In a pipetting machine (150 a year, indoors), this part joins two frame cheeks and carries the lift rails of a head that is pushed up with 800 N, 168 mm in front of its lift screw; two pairs of carriages 48 mm apart pass that couple to the rails. Take x from the middle and z from the bench: the cheeks' front edges have M5 threads at x ±95, z 100, 220, 340 and 460, end at z 485, and have a 9 mm fillet at the foot that ends at z 72. Behind it stand 15 mm rails, tapped M4 at x ±32, z 220, 300, 380 and 460, while two arms 12 mm thick at x ±61 pass through it and sweep z 205 to 461; on its front sit a cover with M3 screws at x ±45, z 185, 245 and 305, and a plastic panel whose bosses, for 3.5 mm tapping screws from behind, are at x ±83, z 125 and 280.

The rails need one flat, stiff face, so I mill a 12 mm plate of 6061-T6 and paint it with the seats masked. It is 208 mm wide and runs from z 75, clear of the cheeks' fillets, to their top at 485.

Each arm gets a slot 14 mm wide and 274 mm long: 1 mm of air on each side and 9 mm beyond each end of its sweep. The slots leave a middle strip 108 mm wide, which carries the rails. The couple is 800 × 168 = 134 N·m. Treated as a beam between the slot ends, the strip sees about 50 MPa through the screw holes, without counting the steel rails. That is safe, but the strip is the most flexible part of the plate.

The screws for cheeks and rails enter from the front in counterbores, so their heads lie below the surface and the cover fits flat. The cover's M3 holes are tapped through; the panel's screws pass through 3.9 mm holes from behind.

The model, in CadQuery:

```python
"""Upright, lying on its back: x from the middle, y is the height above the bench, z runs from the rails' face (0) to the front (12)."""

import cadquery as cq

PLATE = 12
CHEEK_X = 95
BED_Z, FRAME_TOP_Z = 63, 485
UPRIGHT_W = 104
NEST_DEPTH = 3
DECK_TOP_Z = 133
TRAY_Z = DECK_TOP_Z - NEST_DEPTH
TRAY_H = 13
RACK_Z = TRAY_Z + TRAY_H
RACK_H = 9
TIP_SEAT = 7
COLLAR = (7.2, 10)
CONE_Z = 320
STRIPPER_T = 5.5
STRIPPER_Z = CONE_Z + TIP_SEAT + 0.5
BLOCK_Z = STRIPPER_Z + STRIPPER_T
BLOCK_H = 40
HEAD_W = 67
ARM_X, ARM_Z, ARM_H = HEAD_W - PLATE / 2, BLOCK_Z + BLOCK_H, 88
TIPS_ON = CONE_Z + TIP_SEAT - (RACK_Z + RACK_H + COLLAR[1])  # the stroke that seats the tips
LIFT = TIPS_ON + 3
LIFT_RAIL_X = 32
LIFT_RAIL_Z = 340


def both(x, others):
    return [(s * x, v) for s in (-1, 1) for v in others]


CLEARANCE = {2.9: 3.4, 3: 3.4, 3.5: 3.9, 4: 4.5, 4.8: 5.3, 5: 5.5, 6: 6.6}
COUNTERBORE = {3: 6.5, 4: 8, 5: 10}

UPRIGHT_SCREWS = both(CHEEK_X, (100, 220, 340, 460))
LIFT_RAIL_SCREWS = both(LIFT_RAIL_X, range(LIFT_RAIL_Z - 120, LIFT_RAIL_Z + 121, 80))
SPINE_SCREWS = both(45, (185, 245, 305))
BOSSES = both(83, (125, 280))

ARM_SLOT = (PLATE + 2, ARM_H + LIFT + 18)

foot = BED_Z + 12
result = (
    cq.Workplane("XY")
    .box(2 * UPRIGHT_W, FRAME_TOP_Z - foot, PLATE, centered=(True, True, False))
    .translate((0, (foot + FRAME_TOP_Z) / 2, 0))
    .edges("|Z")
    .fillet(3)
    .faces(">Z")
    .workplane(origin=(0, 0, 0))
    .pushPoints(both(ARM_X, [ARM_Z + (ARM_H - LIFT) / 2]))
    .slot2D(ARM_SLOT[1], ARM_SLOT[0], 90)
    .cutThruAll()
    .pushPoints(BOSSES)
    .hole(CLEARANCE[3.5])
    .pushPoints(UPRIGHT_SCREWS)
    .cboreHole(CLEARANCE[5], COUNTERBORE[5], PLATE - 6)
    .pushPoints(LIFT_RAIL_SCREWS)
    .cboreHole(CLEARANCE[4], COUNTERBORE[4], PLATE - 7.5)
    .pushPoints(SPINE_SCREWS)
    .hole(3)
)
```
